Users pour grain into a tester through a loose funnel on top, and lift it out to clean it. Measured from its seat on the cover: the seat is a flat recess of 82 mm radius round an opening of 62 mm radius, with four screw wells 9.5 mm wide at 73 mm radius that should be hidden. The hopper below has a round mouth of 52 mm radius, 24.5 mm under the seat, and holds about 0.4 L up to the funnel's foot. Grain must not escape between the two. The user needs to see when 0.8 L is in, with a little room above that level. Dry, dusty grain slides over it all day, and dust should not cling. 2,000 a year.

The piece is one turned section: a funnel, a flat top and an outer skirt, all about 2.5 mm thick. Its neck is 50 mm in outer radius and reaches 26 mm below the seat, so it dips 1.5 mm into the hopper's mouth and grain cannot get out between them. The skirt stands in the recess with 0.5 mm of play and covers the screw wells; nothing fastens it, so it lifts straight out.

The bore widens from 47.5 to 63.3 mm radius. Up to 18 mm above the seat it holds 0.4 L, which with the hopper makes 0.8 L. A small step in the wall marks that level; it cannot wear off as print would. The brim is 12 mm higher.

Antistatic ABS sheds dust. The funnel opens upwards and the hollow under the top opens downwards, so a plain two-part injection mould makes it.

The model, in CadQuery:

```python
"""Hopper rim. A funnel that lifts out for cleaning. Its origin is the middle of its seat."""

import cadquery as cq

TOP_Z = 441
THIN = 2.5
SEAT_R = 82
SEAT_Z = 468
MOUTH_R = 63
RIM_Z = 498
FILL_Z = 486  # the fill mark, a step in the rim at 0.8 L
HOPPER_R = 52

foot, top, neck = TOP_Z + 1 - SEAT_Z, RIM_Z - SEAT_Z, HOPPER_R - 2
mark = cq.Vector(neck - THIN + (MOUTH_R + 0.3 - neck + THIN) * (FILL_Z - SEAT_Z - foot) / (top - foot), FILL_Z - SEAT_Z)
section = (
    cq.Sketch()
    .polygon([
        (neck - THIN, foot), (neck, foot), (MOUTH_R + 2.1, top - THIN), (SEAT_R - 8, top - THIN), (SEAT_R - 0.5 - THIN, 0),
        (SEAT_R - 0.5, 0), (SEAT_R - 0.5, 1), (SEAT_R - 6.1, top), (MOUTH_R + 0.3, top),
        (mark.x + 0.4, mark.y + 0.3), (mark.x - 0.2, mark.y - 0.3), (neck - THIN, foot),
    ])
    .vertices(">>Y[-2]").fillet(2)
    .reset()
    .vertices(">>Y[-1]").fillet(2 + THIN)
    .reset()
)
rim = cq.Workplane("XZ").placeSketch(section).revolve(360, (0, 0, 0), (0, 1, 0))

result = rim
```
